A circuit board that reads a robot's motor positions needs a housing on the side of the larger connector box behind the arm, safe from coolant spray to IP 65. From the centre of its mounting face, which may cover 117 × 164 mm, the connector box offers four M5 threads at ±22 and ±56 mm and a 30 mm cable port 52 mm below centre for seven leads; the board is 80 × 100 mm, centred 8 mm above, stands on four M3 standoffs 10 mm high at ±35 and ±45 mm from its own centre, and its leads bend up to 30 mm above it. A flat lid must come off for service, the load is only the box's own weight, and 1,000 are needed a year.

A deep tray with solid corners casts well in sand, so this is an A356 casting with one core, milled on back, floor and rim, tapped and painted.

It measures 116 × 156 mm and is 58 deep. Over a 6 mm floor, the standoffs and the board, that leaves 40 mm for the leads. The walls are 5 mm thick and flare outward toward the lid, so the pattern draws.

Corner bosses of 30 mm take the lid's M5 screws. The lid rests on four corner lands, metal on metal, while the rim between them is milled 2 mm lower. A gasket there is squeezed by a fixed amount however hard the screws are turned.

The screws to the connector box go in from inside, through the floor, so their heads lie behind the gasket. Their holes and the standoffs' threads still open on the back, where coolant could creep in, so that joint needs flange sealant all round. The port has the same 30 mm bore as its neighbour, so one grommet can fill both.

CAD program (CadQuery, mm):

```python
"""Resolver box, lying on its back: the mounting face is at z = 0, the lid toward +Z, and +Y is up on the robot."""

import math
import cadquery as cq

DRAFT, STOCK = math.tan(math.radians(1.5)), 3  # castings' slope and machining stock
TIP = math.tan(math.radians(20))
FLAT_R = 6  # corners of a milled flat


def corners(a, b, at=(0, 0)):
    return [(at[0] + i * a, at[1] + k * b) for i, k in ((1, -1), (1, 1), (-1, 1), (-1, -1))]


def pad(w, h, r, base, top):
    """A cast pad that narrows from base down to top."""
    less = DRAFT * (base - top)
    small = cq.Sketch().rect(w - 2 * less, h - 2 * less).vertices().fillet(r - less)
    large = cq.Sketch().rect(w, h).vertices().fillet(r)
    return (
        cq.Workplane("XY", origin=(0, 0, top))
        .placeSketch(small, large.moved(cq.Location(cq.Vector(0, 0, base - top))))
        .loft(ruled=True)
    )


def flat(w, h, floor, top, at=(0, 0)):
    """What a milled flat takes away."""
    return (
        cq.Workplane("XY", origin=(*at, floor))
        .box(w, h, top - floor, centered=(True, True, False))
        .edges("|Z")
        .fillet(FLAT_R)
    )


PORT_D = 30
W, H, DEEP = 116, 156, 58
TRAY_WALL, TRAY_FLOOR, CAST_FLOOR = 5, 6, 8
TRAY_BOSS = 30
LAND = 13
GASKET_ROOM = 2
RESOLVER_SCREWS = corners(22, 56)
RESOLVER_PORT = (0, -52)
BOARD_W = 80
BOARD_H = 100
BOARD_AT = (0, 8)
STANDOFFS = corners(35, 45, BOARD_AT)
LID_SCREWS = corners(W / 2 - 8, H / 2 - 8)
TRAY_BOSSES = corners(W / 2 - 6, H / 2 - 6)

rim = DEEP + STOCK

# casting, milled to height at the back and the lid
box = pad(W, H, 12, rim, -STOCK).intersect(
    cq.Workplane("XY").box(W + 8, H + 8, DEEP, centered=(True, True, False))
)

# core, with the screw bosses left standing in its corners
boss_top = rim + 3
boss = cq.Solid.makeCone(TRAY_BOSS / 2 + DRAFT * boss_top, TRAY_BOSS / 2, boss_top)
bosses = cq.Workplane("XY").pushPoints(TRAY_BOSSES).eachpoint(lambda loc: boss.moved(loc))
core = (
    pad(W - 2 * TRAY_WALL, H - 2 * TRAY_WALL, 8, rim, CAST_FLOOR)
    .faces("<Z")
    .edges()
    .fillet(3)
    .cut(bosses)
)
box = box.cut(core)

# room for the gasket between the corner lands
gasket = cq.Workplane("XY", origin=(0, 0, DEEP - GASKET_ROOM))
box = box.cut(gasket.rect(W + 20, H - 2 * LAND).extrude(GASKET_ROOM + 1))
box = box.cut(gasket.rect(W - 2 * LAND, H + 20).extrude(GASKET_ROOM + 1))

# milled floor
box = box.cut(flat(58, 141, TRAY_FLOOR, CAST_FLOOR + 2))
box = box.cut(flat(BOARD_W, BOARD_H, TRAY_FLOOR, CAST_FLOOR + 1, BOARD_AT))

# M5 tapped holes for the lid
lid_hole = (
    cq.Workplane("XZ")
    .polyline([(0, 0), (2.5, 0), (2.5, -12), (2.1, -12), (2.1, -13.6), (0, -13.6 - TIP * 4.2)])
    .close()
    .revolve(360, (0, 0), (0, 1))
    .val()
)
box = box.cut(
    cq.Workplane("XY", origin=(0, 0, DEEP))
    .pushPoints(LID_SCREWS)
    .eachpoint(lambda loc: lid_hole.moved(loc), useLocalCoordinates=False)
    if False
    else cq.Workplane("XY")
    .pushPoints(LID_SCREWS)
    .eachpoint(lambda loc: lid_hole.moved(loc))
    .translate((0, 0, DEEP))
) if False else box.cut(
    cq.Workplane("XY")
    .pushPoints(LID_SCREWS)
    .eachpoint(lambda loc: lid_hole.translate(cq.Vector(0, 0, DEEP)).moved(loc))
)

# holes through the floor: M5 clearance, the cable port, M3 tapped standoffs
floor = cq.Workplane("XY", origin=(0, 0, -1))
box = box.cut(floor.pushPoints(RESOLVER_SCREWS).circle(5.5 / 2).extrude(CAST_FLOOR + 1))
box = box.cut(floor.pushPoints([RESOLVER_PORT]).circle(PORT_D / 2).extrude(CAST_FLOOR + 1))
box = box.cut(floor.pushPoints(STANDOFFS).circle(3 / 2).extrude(CAST_FLOOR + 1))

result = box
```
